- Guides the battery in a running robot's trunk and ties the trunk's sides together. One lies under the pack and one over it: 60 a year.
- Datum: x runs back from the hips' axis, y sideways from the middle.
- Battery: x −55 to 90, 90 mm wide, upright edges rounded to 7 mm, 4.3 kg. It slides in from the back. Landings reach 2.5 g.
- Side plates: inner faces at y ±102, with holes for M4 screws at x −17 and 81.
- Back cover at x 88: M4 screws at y ±79. Battery latch: M4 at y ±62.
- Plug bar across the front at x −58: M3 screws at y ±18.
- Cable saddles: M3 at x 50, one on each side.
- Cables run up between battery and side plates.
- A screwdriver must pass down at x 64 and 80, y ±54, to M6 sunk screws in the pelvis, which take a 4 mm hex key.

At 2.5 g the pack weighs only 4.3 × 9.81 × 2.5 = 105 N, so stiffness between the side plates and room for threads decide the thickness: 8 mm. That takes M4 threads in the edges.

A recess 3 mm deep and 90.6 mm wide guides the pack and stops it at x −55. Its front corners have a 6.5 mm radius, which a cutter leaves and the pack's 7 mm edges clear.

Only two bars, 14 mm wide, reach the side plates; between them the cables pass. A window of 116 × 76 mm lightens the middle. A 7 mm hole through the rear bar on each side lets the screwdriver by at x 80. At x 64 a straight edge at y ±53 would block it: it would lie 1 mm from the screw's axis, and the key needs 2.3 mm. So each edge has a notch of 3.5 mm radius about x 64, y ±54, which leaves 5.2 mm beside the recess.

The outline is the same left and right, so the upper shelf is the lower one turned over. It is milled from 6061 plate.

The model, in CadQuery:

```python
"""Shelf. A rail for the battery, from z = 0."""

import cadquery as cq

LEFT, RIGHT = -1, 1
SIDES = {LEFT: "left", RIGHT: "right"}
TIE_THREAD = 6.2
CORNER = 5.5
WALL_ROWS, WALL_SCREW_Y = (64, 80), (54, 146, 162)  # x and y of the pelvis screws, under the shelf
CAGE_Y = (102, 110)
BACK_X = 88
SHELF_T = 8
SHELF_BARS = (-17, 81)
BAR = 14
RAIL = 3
SHELF_TIE = 50
BATTERY_X = (-55, 90)
BATTERY_Y = 45
TRAY_Y = 53
DOCK_SCREWS = 18
BACK_SCREW_Y = 79
LATCH_Y = 62


def rounds(plane, points, d, z0, z1):
    """Cylinders at points of a plane, from z0 to z1 along its normal."""
    return cq.Workplane(plane).workplane(offset=z0).pushPoints(points).circle(d / 2).extrude(z1 - z0)


front, tray = BATTERY_X[0] - RAIL, TRAY_Y
a, b = SHELF_BARS
half = [(front, tray), (a - BAR / 2, tray), (a - BAR / 2, CAGE_Y[0]), (a + BAR / 2, CAGE_Y[0]), (a + BAR / 2, tray),
        (b - BAR / 2, tray), (b - BAR / 2, CAGE_Y[0]), (BACK_X, CAGE_Y[0])]
shelf = (
    cq.Workplane("XY")
    .polyline(half + [(x, -y) for x, y in half[::-1]])
    .close()
    .extrude(SHELF_T)
)
shelf = shelf.edges("|Z").edges("<X").fillet(RAIL)
inner_corners = cq.selectors.BoxSelector((front + 1, -tray - 1, -1), (BACK_X - 1, tray + 1, SHELF_T + 1))
shelf = shelf.edges("|Z").edges(inner_corners).fillet(CORNER + 1)

window = (
    cq.Workplane("XY")
    .center(15, 0)
    .rect(116, 76)
    .extrude(SHELF_T)
    .edges("|Z")
    .fillet(12)
)
shelf = shelf.cut(window)

# a driver's way to the pelvis screws: notches at x 64, holes at x 80
shelf = shelf.cut(rounds("XY", [(x, s * WALL_SCREW_Y[0]) for x in WALL_ROWS for s in SIDES], 7, 0, SHELF_T))

y = BATTERY_Y + 0.3
battery = (
    cq.Workplane("XY", origin=(BATTERY_X[0], 0, SHELF_T - RAIL))
    .box(BACK_X + 1 - BATTERY_X[0], 2 * y, RAIL, centered=(False, True, False))
    .edges("|Z")
    .edges("<X")
    .fillet(CORNER + 1)
)
shelf = shelf.cut(battery)

for s in SIDES:
    # M4 threads in both ends of a piece that spans the cage
    shelf = shelf.cut(rounds("XZ", [(x, SHELF_T / 2) for x in SHELF_BARS], 4, s * CAGE_Y[0], s * (CAGE_Y[0] - 11)))
    shelf = shelf.cut(rounds("XZ", [(SHELF_TIE, SHELF_T / 2)], 3, s * tray, s * (tray - TIE_THREAD)))

back_screws = [(s * y, SHELF_T / 2) for s in SIDES for y in (BACK_SCREW_Y, LATCH_Y)]
shelf = shelf.cut(rounds("YZ", back_screws, 4, BACK_X - BAR, BACK_X))
dock_screws = [(s * DOCK_SCREWS, (SHELF_T - RAIL) / 2) for s in SIDES]
shelf = shelf.cut(rounds("YZ", dock_screws, 3, front, front + 8))

result = shelf
```
